A plastic control box with a radio receiver on its lid needs a mounting plate behind a hopper. Measure from the middle of the box's back, seen from the box's side.

The back is 255 mm wide and 205 mm high. Its four M5 screws go in from inside the box, 104 mm left and right, at 80 mm above and 74 mm below the middle. Cable glands hang from its bottom edge. The machine offers one support: the flat face of a steel tube 140 mm long and 30 mm high, centred 7 mm to the left and 77 mm below.

Box and receiver weigh about 2.5 kg and get shaken on rough concrete. Nobody can reach behind the plate with a spanner once it's up. Ammonia and lime attack everything here. 60 a year.

The plate spreads one low support to four screws. It is a flat 3 mm S235 sheet, laser-cut, welded to the tube and hot-dip galvanised with it against ammonia.

It measures 235 × 190 mm, so it hides 10 mm inside the box's sides. Its lower edge is 92 mm below the middle, level with the tube's underside. That gives a full seam there and stays 10 mm above the box's bottom, clear of the glands.

The four 5.5 mm holes match the box. Weld nuts go behind them, since no spanner reaches there. The lower two lie beyond the tube's ends, the nearer by 27 mm, so their nuts have room. All four nuts are plugged during galvanising. The corners have a 6 mm radius.

The part in CadQuery (millimetres):

```python
"""Case plate."""

import cadquery as cq

T3 = 3.04
CLEAR = {3: 3.2, 4: 4.5, 5: 5.5, 6: 6.6, 8: 9, 10: 11, 12: 13.5}
CASE_PLATE_W = 235
CASE_PLATE_H = 190
CASE_SCREWS = [(x, y) for x in (-104, 104) for y in (-74, 80)]

result = (
    cq.Workplane("XY")
    .center(0, 3)
    .rect(CASE_PLATE_W, CASE_PLATE_H)
    .extrude(T3)
    .edges("|Z")
    .fillet(6)
    .cut(cq.Workplane("XY").pushPoints(CASE_SCREWS).circle(CLEAR[5] / 2).extrude(T3))
)
```
